This upright stands midway between a bookcase's two sides, whose inner faces are 696 mm apart, and must leave at least 330 mm on each hand. From mid-height and mid-depth, rearward positive, it meets: top and bottom at heights of ±348, each with four 6 mm dowels standing out 21 mm at depths of ±32 and ±128; 3 mm shelf wires, entering 8.5 mm at depths of -137 and 87 on the left face and -125 and 99 on the right, at heights of 0.5 mm and every 32 mm above, up to 288.5; four drawer runners low on the right face, their 3 mm screws entering 8.5 mm at depths of ±132, 49.8, 134.6, 219.4 and 304.2 below the middle; a back at 155, with 3 mm screws entering 16 mm at heights of 0 and ±280 and a 3.5 mm one entering 30 at 308; and a tongued lipping (3.8 × 5 mm) from -167. It carries up to 390 N; 1,000 a year.

Both faces need blind holes for wires that go in 8.5 mm. In a 12 mm panel, two 9 mm holes opposite each other would run into one. The wires on the two faces are offset by 12 mm, so the holes pass with 9 mm of wood between them, and 12 mm is enough. That leaves 342 mm on each hand.

The piece is beech-veneered plywood, 696 × 322 mm, drilled on both faces and routed. Its edges are bored in a jig.

Each end has four 6 mm holes, 23 deep, for the 21 mm of dowel that stays in the divider. The right face has eight 2.1 mm pilots, 9 deep, for the runners. The rear edge has three 2.1 mm pilots, 17 deep, and one of 2.5 mm, 31 deep; each is 1 mm deeper than its screw. The front edge is grooved 4 × 5.5 mm for the lipping.

The part in FreeCAD (millimetres):

```python
"""Divider.

Lies on its right face, at z = 0, with its upper end at +x and its rear edge at +y.
x and y are measured from the middle of the case.
"""

import FreeCAD as App
import Part
from FreeCAD import Vector

WIDTH = 720
DEPTH = 350
T = 12
LIP = 8  # depth of the lippings
EDGE_GROOVE = 4
EDGE_DEPTH = 5.5
BACK_INSET = 20  # from the rear of the case to the back's inner face
BACK_T = 4
DIVIDER_L = WIDTH - 2 * T
OPENING = (WIDTH - 3 * T) / 2
BOARD_Y = LIP - DEPTH / 2
BACK_Y = DEPTH / 2 - BACK_INSET
DOWEL_D = 6
DOWEL_L = 30
GLUE_ROOM = 2
FACE_BORE = 9
UPRIGHT_DOWELS = (-128, -32, 32, 128)
WIRE_D, WIRE_SPAN, WIRE_BORE, PITCH = 3, 224, 9, 32  # holes for 3 mm wire supports of the 32 mm system
LEFT_WIRE, RIGHT_WIRE = -13, -25  # middle of the wire on a bay's left and right wall, offset to miss in the divider
WIRE_Z = (EDGE_GROOVE - WIRE_D) / 2  # from the middle of the case
LEVELS = [WIRE_Z + PITCH * i for i in range(10)]
DRAWERS = 4
FRONT_H = 82
GAP = (OPENING - DRAWERS * FRONT_H) / (DRAWERS + 1)
DRAWER_Z = [-T / 2 - GAP - FRONT_H / 2 - (FRONT_H + GAP) * i for i in range(DRAWERS)]  # from the middle of the case
RUNNER_SCREWS = (-132, 132)
PILOT_3 = 2.1
PILOT_35 = 2.5
BACK_SCREW_L = 20
RAIL_SCREW_L = 50
BACK_BORE = BACK_SCREW_L - BACK_T + 1
BACK_SCREWS = (-280, 0, 280)  # through the back into the divider
RAIL_T = BACK_INSET - BACK_T
WALL_DROP = 40
FIXING_Z = DIVIDER_L / 2 - WALL_DROP  # of the wall screws and the rail's own screw, from the middle of the case
RAIL_BORE = RAIL_SCREW_L - RAIL_T - BACK_T + 1
RUNNER_PILOTS = [(z, y) for y in RUNNER_SCREWS for z in DRAWER_Z]


def wire_holes(middle):
    """Two rows of holes, one for each end of the wires."""
    return [(z, middle + s * WIRE_SPAN / 2) for s in (1, -1) for z in LEVELS]


def grooved_board(length, y0, y1):
    """A panel with the groove for its lipping in the front edge."""
    board = Part.makeBox(length, y1 - y0, T, Vector(-length / 2, y0, 0))
    groove = Part.makeBox(
        length, 2 * EDGE_DEPTH, EDGE_GROOVE, Vector(-length / 2, y0 - EDGE_DEPTH, (T - EDGE_GROOVE) / 2)
    )
    return board.cut(groove)


def bore(points, d, depth, z=T):
    """Blind holes in the upper face at z, or in the underside if z is 0."""
    direction = Vector(0, 0, -1 if z else 1)
    return [Part.makeCylinder(d / 2, depth, Vector(x, y, z), direction) for x, y in points]


def end_holes(length, ys, taken, s):
    """Holes in one end of a panel, for dowels of which so much is taken by the other piece."""
    depth = DOWEL_L - taken + GLUE_ROOM
    return [
        Part.makeCylinder(DOWEL_D / 2, depth, Vector(s * length / 2, y, T / 2), Vector(-s, 0, 0))
        for y in ys
    ]


def back_holes(xs, d, depth):
    """Holes in the rear edge."""
    return [Part.makeCylinder(d / 2, depth, Vector(x, BACK_Y, T / 2), Vector(0, -1, 0)) for x in xs]


holes = (
    end_holes(DIVIDER_L, UPRIGHT_DOWELS, FACE_BORE, -1)
    + end_holes(DIVIDER_L, UPRIGHT_DOWELS, FACE_BORE, 1)
    + bore(wire_holes(RIGHT_WIRE), WIRE_D, WIRE_BORE)
    + bore(wire_holes(LEFT_WIRE), WIRE_D, WIRE_BORE, z=0)
    + bore(RUNNER_PILOTS, PILOT_3, FACE_BORE, z=0)
    + back_holes(BACK_SCREWS, PILOT_3, BACK_BORE)
    + back_holes([FIXING_Z], PILOT_35, RAIL_BORE)
)
result = grooved_board(DIVIDER_L, BOARD_Y, BACK_Y).cut(holes)
Part.show(result)
```
